We need the upright between the loading bay and the control column of an inspection booth, 12 a year. Datum: its centreline and the floor; x right, y rearward.

It stands on a welded foot plate at z 120 and ends under the roof at 2,380. Rails 60 mm square are welded to its left, right and rear faces; one more on the right, at z 1,285, is 60 deep and 30 high. Neighbours' screws and leads:
- Left face, x -30: light curtain, M5 at y 0, z 928, 946, 1,748, 1,766. Leads in 9 mm grommets at (y, z) 18, 1,759; -18, 1,690; 18, 2,200.
- Right face, x 30: the same leads leave at y 18, z 1,690, 1,759, 2,200. Earth screw M5 at 15, 480.
- Front, y -30: door hinges, M5 at x 16.5, z 345, 375, 645, 675, 1,427, 1,457, 2,163, 2,193. Start button, M4 at (x, z) -21, 982 and 21, 1,024.

The booth weighs up to 1,000 kg on six feet. Indoors, painted.

Faces at ±30 mm and 60 mm rails lead to a 60 x 60 square tube, 2,260 mm long. A hollow section also lets the curtain and button leads cross from bay to column inside it.

If the floor is uneven and only three feet carry, the post may see half the weight, 4.9 kN. On about 670 mm² that is 7 MPa, so strength doesn't settle the wall. I take 3 mm S235, which welds easily and gives rivet nuts a firm seat. Threads cut straight into 3 mm would have under four turns of M5, and paint would fill them.

Every M4 and M5 place is therefore a countersunk hole for a rivet nut set after coating, with its head flush so hinges and clips lie flat. The earth screw's hole is masked for painting, countersink included, so that its nut grips bare steel; on paint the earth connection could fail. The leads get plain 9 mm holes. The tube is sawn to length and drilled in a jig, because the holes lie on three faces and both doors hang from them.

The part in OpenSCAD (millimetres):

```openscad
// Middle post.

$fn = 96;
eps = 0.01;

// thread, diameter
RIVET_HOLE = [[4, 6.1], [5, 7.1]];
RIVET_HEAD = [[4, 9], [5, 10]];
TUBE = 60;
TUBE_WALL = 3;
TUBE_R = 4;
HALF = TUBE / 2;
BAY = 1250;
COLUMN = 345;
X_MID = BAY / 2 + HALF;
X_RIGHT = X_MID + TUBE + COLUMN;
X_COLUMN = (X_MID + X_RIGHT) / 2;
POST_FOOT = 120;
TOP = 2380;
// heights of the rails' middles
Z_BASE = POST_FOOT + HALF;
Z_TOP = TOP - HALF;
Z_SILL = 870;
Z_DIVIDER = 1285;
DIVIDER_HIGH = 30;
Z_CABINET = Z_DIVIDER + DIVIDER_HIGH / 2;
SEAM = 3;
HINGE_HOLES = 15;
BOND_DEPTH = 45;
LOWER_BOND_Z = 480;
CURTAIN_LONG = 784;
CURTAIN_Z = 927;
CURTAIN_CAP = 13;
MOUNT_BASE = 10;
MOUNT_HOLES = [24, 42];
MOUNT_Z = [CURTAIN_Z - CURTAIN_CAP - MOUNT_BASE, CURTAIN_Z + CURTAIN_LONG + CURTAIN_CAP];
START_Z = 1003;
START_HOLES = 21;
SMALL_GROMMET = 9;
// where the leads enter the posts
LEAD_Y = 18;
CURTAIN_LEAD_Z = 1759;
START_LEAD_Z = 1690;
LAMP_LEAD_Z = 2200;

LOWER = [Z_BASE + HALF, Z_SILL - HALF];
CABINET = [Z_CABINET, Z_TOP - HALF];

function middle(opening) = (opening[0] + opening[1]) / 2;

SEAM_X = -(COLUMN - SEAM) / 2;
HINGE_X = X_COLUMN + SEAM_X - HINGE_HOLES - X_MID;
CONTROL_HINGES = [for (z = [-368, 368]) middle(CABINET) + z];
LOWER_HINGES = [for (z = [-150, 150]) middle(LOWER) + z];

// A place on the front face, with z out of the face.
module on_front(x, z) {
    translate([x, -HALF, z]) rotate([90, 0, 0]) children();
}

// A place on the left (-1) or right (1) face, with z out of the face.
module on_side(side, y, z) {
    translate([side * HALF, y, z]) rotate([0, side * 90, 0]) children();
}

module bore(d, depth = TUBE_WALL + 1) {
    translate([0, 0, -depth]) cylinder(d = d, h = depth + eps);
}

module sunk_bore(d, head) {
    sink = (head - d) / 2;
    bore(d);
    translate([0, 0, -sink])
        cylinder(r1 = d / 2, r2 = head / 2 + eps, h = sink + eps);
}

// A hole for a rivet nut of thread d.
module rivet_hole(d) {
    sunk_bore(lookup(d, RIVET_HOLE), lookup(d, RIVET_HEAD));
}

module rounded_square(size, r) {
    offset(r = r) offset(delta = -r) square(size, center = true);
}

module tube(start, end) {
    translate([0, 0, start])
        linear_extrude(end - start)
            difference() {
                rounded_square(TUBE, TUBE_R);
                rounded_square(TUBE - 2 * TUBE_WALL, TUBE_R - TUBE_WALL);
            }
}

// The rivet nuts for a curtain bar and a start button, in the post whose bay face looks to that side.
module curtain_holes(side) {
    for (z = MOUNT_Z, dz = MOUNT_HOLES)
        on_side(side, 0, z + dz) rivet_hole(5);
    for (k = [-1, 1])
        on_front(k * START_HOLES, START_Z + k * START_HOLES) rivet_hole(4);
}

module lead_holes(side, places) {
    for (p = places)
        on_side(side, p[0], p[1]) bore(SMALL_GROMMET);
}

module hinge_holes(hinges) {
    for (z = hinges, dz = [-HINGE_HOLES, HINGE_HOLES])
        on_front(HINGE_X, z + dz) rivet_hole(5);
}

difference() {
    tube(POST_FOOT, TOP);
    curtain_holes(-1);
    lead_holes(-1, [[LEAD_Y, CURTAIN_LEAD_Z], [-LEAD_Y, START_LEAD_Z], [LEAD_Y, LAMP_LEAD_Z]]);
    lead_holes(1, [for (z = [CURTAIN_LEAD_Z, START_LEAD_Z, LAMP_LEAD_Z]) [LEAD_Y, z]]);
    hinge_holes(CONTROL_HINGES);
    hinge_holes(LOWER_HINGES);
    on_side(1, BOND_DEPTH - HALF, LOWER_BOND_Z) rivet_hole(5);
}
```
